This part joins a robot wrist to the output of its reducer and clamps the inner ring of the joint's bearing. Heights are in mm from the wrist's flat face.

- Wrist: an 18 mm bore 3 deep, and eight M6 threads on a 30 mm circle. Its face also supports the bearing's inner ring.
- Crossed-roller bearing: 50 x 66 x 8, from 0 to 8. Its rings come up to 0.13 mm narrow, and the joint may have no end float.
- Lip seal: runs on 55 mm, from 9 to 14.
- Reducer's cup: a boss 40 mm across and 3 mm thick, resting at 12.5, with eight holes for the same M6 screws.
- The reducer's input shaft ends in a ball bearing, 10 x 19 x 5, from 7.5 to 12.5.
- Torque: 170 N m peak, reversing. Grease inside.
- 400 a year.

All the fits share one axis, so I turn the hub from quenched and tempered 42CrMo4. Spigot, end face, bearing seat and seal track are ground in one holding.

A 2.5 mm spigot centres it in the wrist. The bearing's seat ends at a 55 mm shoulder, 7.98 mm from the face for a ring of 8 mm. The face is ground to each measured ring, so the shoulder always nips it by 0.02 mm when the hub is seated. The same 55 mm diameter runs on as the seal's track.

At the other end, a 40 mm recess 1.5 mm deep centres the cup, and a 19 mm bore takes the small bearing, relieved behind its inner ring.

Eight 6.6 mm holes pass the screws. Friction carries the torque: 170 / (8 × 0.015 × 0.15) = 9.4 kN a screw, within what a class 12.9 M6 gives.

CAD program (OpenSCAD, mm):

```openscad
// Bend hub. The wrist's flat face lies at z = 37, and Z points to the reducer.

$fn = 192;

EDGE = 0.5;
GRIP = 0.02;
FINE_GRIP = 0.01;
CLEAR_M6 = 6.6;
eps = 0.01;

BEND_BEARING = [50, 66, 8];  // bore, outside diameter, width
PILOT_BEARING = [10, 19, 5];
BEND_SEAL = [55, 65, 5];
J5_OUT_Y = 37;
J5_BOSS_Y = 49.5;
J5_BOSS = [20, 40, 3];
J5_OUT_BOLTS = [30, 8];  // pitch circle diameter, count
BEND_BEARING_END = J5_OUT_Y + BEND_BEARING[2];
HUB_SPIGOT = [18, 2.5];  // diameter, height
BEND_SEAL_Y = BEND_BEARING_END + 1;
PILOT_BEARING_Y = J5_BOSS_Y - PILOT_BEARING[2];
BEND_NIP = 0.02;  // the hub's end face is ground to the measured bearing, so that the shoulder nips its inner ring when the face is seated

// [diameter, z] or [diameter, z, chamfer]
BEND_HUB = [
    [10, J5_OUT_Y - HUB_SPIGOT[1]],
    [HUB_SPIGOT[0] - GRIP, J5_OUT_Y - HUB_SPIGOT[1], 0.3],
    [HUB_SPIGOT[0] - GRIP, J5_OUT_Y],
    [BEND_BEARING[0] - FINE_GRIP, J5_OUT_Y, 0.3],
    [BEND_BEARING[0] - FINE_GRIP, BEND_BEARING_END - BEND_NIP],
    [BEND_SEAL[0], BEND_BEARING_END - BEND_NIP, 0.3],
    [BEND_SEAL[0], BEND_SEAL_Y + BEND_SEAL[2], EDGE],
    [J5_BOSS[1], BEND_SEAL_Y + BEND_SEAL[2], 0.3],
    [J5_BOSS[1], J5_BOSS_Y],
    [PILOT_BEARING[1], J5_BOSS_Y, 0.3],
    [PILOT_BEARING[1], PILOT_BEARING_Y],
    [16, PILOT_BEARING_Y],
    [16, PILOT_BEARING_Y - 1],
    [10, PILOT_BEARING_Y - 1]
];

function toward(from, to, distance) = from + (to - from) / norm(to - from) * distance;

// Points [radius, z] of a turned profile that is given as [diameter, z] or [diameter, z, chamfer].
function chamfered(profile) =
    let (n = len(profile), points = [for (p = profile) [p[0] / 2, p[1]]])
    [for (k = [0 : n - 1])
        each len(profile[k]) > 2
            ? [for (side = [points[(k + n - 1) % n], points[(k + 1) % n]])
                  toward(points[k], side, profile[k][2])]
            : [points[k]]];

module circle_of(pcd, count, start = 0) {
    for (k = [0 : count - 1])
        rotate([0, 0, start + 360 * k / count])
            translate([pcd / 2, 0, 0])
                children();
}

// The body that a profile of [diameter, z, chamfer] gives about Z.
module revolved(profile) {
    rotate_extrude()
        polygon(chamfered(profile));
}

difference() {
    revolved(BEND_HUB);
    circle_of(J5_OUT_BOLTS[0], J5_OUT_BOLTS[1])
        translate([0, 0, J5_OUT_Y - eps])
            cylinder(d = CLEAR_M6, h = J5_BOSS_Y - J5_OUT_Y + 2 * eps);
}
```
